A conveyor's idler pulley turns on two ball bearings round an axle that stands still. We need that axle, 400 a year.

All positions are from the pulley's middle, the same on both sides. The bearings are 20 mm in bore and 14 mm wide; their inward faces are at 161.5 mm. The pulley fixes their outer rings, so the inner rings must be free to find their place, yet the axle must not slide out of them. The standard 20 × 1.2 mm circlip may be used. Pulley and circlips must stay within 178 mm.

The ends rest in two holders whose inner faces are at 180.3 mm, each with a 16 mm hole 12 mm deep. The holders can be set slightly unequal. Each bearing loads the axle with 775 N, always in the same direction. The hubs leave a 41 mm passage. Indoors, dry.

The load never changes direction on a standing axle, so plain turned C45 from 25 mm bar is enough, with no hardening or grinding.

The bearing seats are 19.98 mm, a sliding fit. A shoulder at 161.3 mm and a circlip groove starting at 175.7 mm leave each inner ring 0.2 mm of float on both sides, so the rings aren't forced against each other.

Beyond them, the axle steps down at 180 mm to pins of 15.8 mm diameter and 11 mm length. The steps keep the axle between the holders with 0.3 mm of play at each end. The 0.2 mm of play in the holes lets the axle tilt when the holders are set unequally.

Each bearing's centre is 17.2 mm from the middle of its pin's support: 775 × 17.2 / 783 = 17 MPa in the seat.

The model, in FreeCAD:

```python
"""Idler axle."""

import FreeCAD as App
import Part
from FreeCAD import Vector

WIDTH = 390
PULLEY_W = 356
PLAY = 0.2
WALL = 2.5
BAR_T = 12
HOLDER_T = WALL + PLAY  # a sliding holder's back
BEARING_BORE = 20
BEARING_W = 14
SHAFT_D = 25
HUB_SEAT = 16.5
END_FLOAT = 0.3  # the axle's play toward each holder
IDLER_BEARING = PULLEY_W / 2 - HUB_SEAT
AXLE_SHOULDER, AXLE_GROOVE = IDLER_BEARING - PLAY, IDLER_BEARING + BEARING_W + PLAY  # the inner rings float
AXLE_STOP, AXLE_END, AXLE_HOLE = WIDTH / 2 - HOLDER_T - BAR_T - END_FLOAT, 11, 16  # the shoulder at each holder, and the pin in it
AXLE_END_D, AXLE_SEAT_D = AXLE_HOLE - PLAY, BEARING_BORE - 0.02
GROOVE_D = 19
GROOVE_W = 1.3


def turned(points):
    """A round piece about z, from its half section (r, z)."""
    outline = [Vector(r, 0, z) for r, z in points + points[:1]]
    return Part.Face(Part.makePolygon(outline)).revolve(Vector(0, 0, 0), Vector(0, 0, 1), 360)


def both_ends(half):
    return half + [(r, -z) for r, z in reversed(half)]


end, r, pin, groove = AXLE_STOP + AXLE_END, AXLE_SEAT_D / 2, AXLE_END_D / 2, AXLE_GROOVE

result = turned(both_ends([
    (SHAFT_D / 2, AXLE_SHOULDER), (r, AXLE_SHOULDER),
    (r, groove), (GROOVE_D / 2, groove), (GROOVE_D / 2, groove + GROOVE_W), (r, groove + GROOVE_W),
    (r, AXLE_STOP - 0.5), (r - 0.5, AXLE_STOP), (pin, AXLE_STOP),
    (pin, end - 1.5), (pin - 1.5, end), (0, end),
]))
Part.show(result)
```
